- Job: closes the top of a shunter's centre bay and carries the electrical cabinet above it.
- Datum: middle of the top face; x across, y along.
- Welded between end walls at y ±636 mm, and onto two side walls whose tops span x 292 to 324 mm on both sides.
- An upright equipment panel of about 50 kg stands on an angle foot, x 5 to 68 mm, with M8 screws at x 41, y 0 and ±480.
- The cabinet's end panels take M8 screws at x 0 and ±220, y ±613.
- A latch rail is welded on at x 310 to 322 on both sides.
- A power pack, 180 mm wide and 580 long, is lowered into the bay with its middle line at x 177. Cables drop on both sides of the panel.
- 30 a year.

Most of this plate is opening. Two hatches, each 210 × 1,150 mm with 20 mm corners, lie at x 72 to 282 on either side. The power pack passes one with 15 mm to spare on each flank, and the cables have the full length to drop through.

What remains is a frame with a 144 mm strip down the middle, just wide enough for the panel's foot. Under 500 N spread over 1,150 mm, with its ends held, the strip sags 0.4 mm at 12.7 mm thickness. The edge strips are 42 mm wide, so they cover the side walls and carry the latch rails.

The plate is S355, laser-cut in one pass. It is thick enough to hold M8 threads without nuts, which nobody could reach once the bay is full. A tap only follows the hole it finds, so the nine screw holes are left out of the laser cut. They are marked out, drilled 6.8 mm and tapped after welding, so that the cabinet's holes fit the frame as it has come out.

CAD program (CadQuery, mm):

```python
"""Deck. Its origin is the middle of the underside, 12.7 below the brief's datum; z runs up."""

import cadquery as cq

T10 = 9.53
T13 = 12.7
WALL_IN = 636
SPINE_OUT = 324
HATCH_X, HATCH_L = (72, 282), 1150  # the two openings in the deck
CABINET_HALF = 633
FOOT_SCREW_X = (-220, 0, 220)
PANEL_SCREW_Y = CABINET_HALF - 20
FOOT_Y = (-480, 0, 480)
FOOT_HOLE = 36
BOTH = (1, -1)

hatches = (
    cq.Workplane("XY")
    .pushPoints([(s * sum(HATCH_X) / 2, 0) for s in BOTH])
    .rect(HATCH_X[1] - HATCH_X[0], HATCH_L)
    .extrude(T13)
    .edges("|Z")
    .fillet(20)
)

deck = (
    cq.Workplane("XY")
    .box(2 * SPINE_OUT, 2 * WALL_IN, T13, centered=(True, True, False))
    .cut(hatches)
    .faces(">Z")
    .workplane(origin=(0, 0, 0))
    .pushPoints(
        [(x, s * PANEL_SCREW_Y) for x in FOOT_SCREW_X for s in BOTH]
        + [(T10 / 2 + FOOT_HOLE, y) for y in FOOT_Y]
    )
    .hole(8)
)

result = deck
```
